One piece has to do two jobs in a posable toy figure: shin, twice, and splint across the back of a two-piece torso. That makes 450 a year.

Measure from the middle of its length. As a shin, it's held at +42 and −42 mm by sprung jaws that grip a 17 mm ball. The knee's must swing at least 40° either way. At the ankle the jaw lies square to the shin, and the floor is only 6 mm beyond the ball's centre. As a splint, its front face must engage holes 2.4 mm deep at ±6, ±18, ±30 and ±42 mm; those at ±18 and ±30 mm are sprung.

The system's blocks are 12 mm thick on a 12 mm pitch, with 4 mm studs and holes. Children should be able to add them on the front, back and sides. A joint slips at about 0.05 N m. Expect hot cars and no tooling budget.

The two jobs share one length: balls 84 mm apart, and eight front studs at the 12 mm pitch between and on them. The studs are 4.05 mm across and 1.8 mm high, so they don't bottom in 2.4 mm holes.

At the ankle the ball's tip would touch the floor, so it's cut flat 5.8 mm from the centre, 0.2 mm clear while the shin is upright.

The shank is 8 mm wide and 12 mm deep. V notches where it meets each ball let the jaw swing further, and leave 9 mm of depth. With 0.05 N m, the bending stress there is below 1 MPa, so room for the jaw counts for more than strength.

Filament printing in PETG needs no mould and takes a hot car better than PLA. With the rear face on the bed, bending runs along the layers, and the balls start from flats at 45°.

Eight rear holes and five 2.2 mm studs on each flank take other blocks.

CAD program (FreeCAD, mm):

```python
"""Long beam."""

import FreeCAD as App
import Part
from FreeCAD import Vector

PITCH = 12  # studs, holes and ball centres
THICK = 12  # every block, front to back
HALF = THICK / 2
LONG = 7 * PITCH
EDGE = 0.4  # chamfer on the edges of the front and rear faces
HOLE_D = 4
HOLE_DEPTH = 2.4
PRESS = 0.05  # a stud over a plain hole, on the diameter; the figure stands on the sprung holes alone
STUD_D = HOLE_D + PRESS
STUD_H = 1.8
FLANK_STUD_H = 2.2
LEAD_IN = 0.3  # on studs and in holes
BALL_R = 8.5
TIP = 5.8  # ball centre to its tip flat
TIP_EDGE = 0.6  # where the tip flat meets the front and rear flats
SHANK_W = 8
NOTCH = 1.5  # depth of the V between ball and shank, which lets a jaw swing further
CORNER_NOTCH = 1.6

X = Vector(1, 0, 0)
Y = Vector(0, 1, 0)
Z = Vector(0, 0, 1)


def prism(points, along):
    """A closed outline, extruded."""
    return Part.Face(Part.makePolygon(points + points[:1])).extrude(along)


def stud(height):
    """A stud standing on z = 0."""
    body = Part.makeCylinder(STUD_D / 2, height)
    top = [e for e in body.Edges if e.CenterOfMass.z > 0.9 * height]
    return body.makeChamfer(LEAD_IN, top)


def stud_hole():
    """The room of a stud's hole under z = 0, with its lead-in running out past the face."""
    r = HOLE_D / 2
    bore = Part.makeCylinder(r, HOLE_DEPTH - LEAD_IN, Vector(0, 0, -HOLE_DEPTH))
    mouth = Part.makeCone(r, r + 2 * LEAD_IN, 2 * LEAD_IN, Vector(0, 0, -LEAD_IN))
    return bore.fuse(mouth)


def with_studs(block, places):
    """A stud on the front at each place."""
    studs = [stud(STUD_H).translated(place + Vector(0, 0, HALF)) for place in places]
    return block.multiFuse(studs).removeSplitter()


def with_rear(block, room, places):
    """That hole in the rear face at each place."""
    room = room.rotated(Vector(), X, 180)
    return block.cut([room.translated(place - Vector(0, 0, HALF)) for place in places])


def with_ball(shank, at):
    """A ball at x = at on the end of a shank: flats at front, rear and tip, a tip hole and the neck's notches."""
    flats = prism(
        [
            Vector(TIP - 2 * BALL_R, -PITCH, -HALF),
            Vector(TIP - TIP_EDGE, -PITCH, -HALF),
            Vector(TIP, -PITCH, -HALF + TIP_EDGE),
            Vector(TIP, -PITCH, HALF - TIP_EDGE),
            Vector(TIP - TIP_EDGE, -PITCH, HALF),
            Vector(TIP - 2 * BALL_R, -PITCH, HALF),
        ],
        Y * (2 * PITCH),
    )
    ball = Part.makeSphere(BALL_R).common(flats)
    ball = ball.cut(stud_hole().rotated(Vector(), Y, 90).translated(Vector(TIP, 0, 0)))
    part = shank.fuse(ball.translated(Vector(at, 0, 0))).removeSplitter()
    for z in (HALF, -HALF):
        centre = Vector(at - PITCH / 2, -PITCH, z)
        corners = [centre + X * NOTCH, centre + Z * NOTCH, centre - X * NOTCH, centre - Z * NOTCH]
        part = part.cut(prism(corners, Y * (2 * PITCH)))
    return part


def star(arms, reach):
    """Equal ball-ended arms round the origin, the first along +x."""
    w = SHANK_W / 2
    shank = prism(
        [
            Vector(0, -w + EDGE, -HALF),
            Vector(0, w - EDGE, -HALF),
            Vector(0, w, -HALF + EDGE),
            Vector(0, w, HALF - EDGE),
            Vector(0, w - EDGE, HALF),
            Vector(0, -w + EDGE, HALF),
            Vector(0, -w, HALF - EDGE),
            Vector(0, -w, -HALF + EDGE),
        ],
        X * (reach - PITCH / 2),
    )
    for y in (w, -w):  # the notch runs on round the shank's corners, for the swing
        centre = Vector(reach - PITCH / 2, y, -THICK)
        corners = [
            centre + X * CORNER_NOTCH,
            centre + Y * CORNER_NOTCH,
            centre - X * CORNER_NOTCH,
            centre - Y * CORNER_NOTCH,
        ]
        shank = shank.cut(prism(corners, Z * (2 * THICK)))
    arm = with_ball(shank, reach)
    others = [arm.rotated(Vector(), Z, i * 360 / arms) for i in range(1, arms)]
    return arm.multiFuse(others).removeSplitter()


length = LONG

count = length // PITCH + 1
places = [Vector((i - (count - 1) / 2) * PITCH, 0, 0) for i in range(count)]
part = with_rear(with_studs(star(2, length / 2), places), stud_hole(), places)

flank_studs = []
for side, angle in ((-1, 90), (1, -90)):
    flank_stud = stud(FLANK_STUD_H).rotated(Vector(), X, angle)
    for i in range(count - 3):
        x = (i - (count - 4) / 2) * PITCH
        flank_studs.append(flank_stud.translated(Vector(x, side * SHANK_W / 2, 0)))

result = part.multiFuse(flank_studs).removeSplitter()
Part.show(result)
```
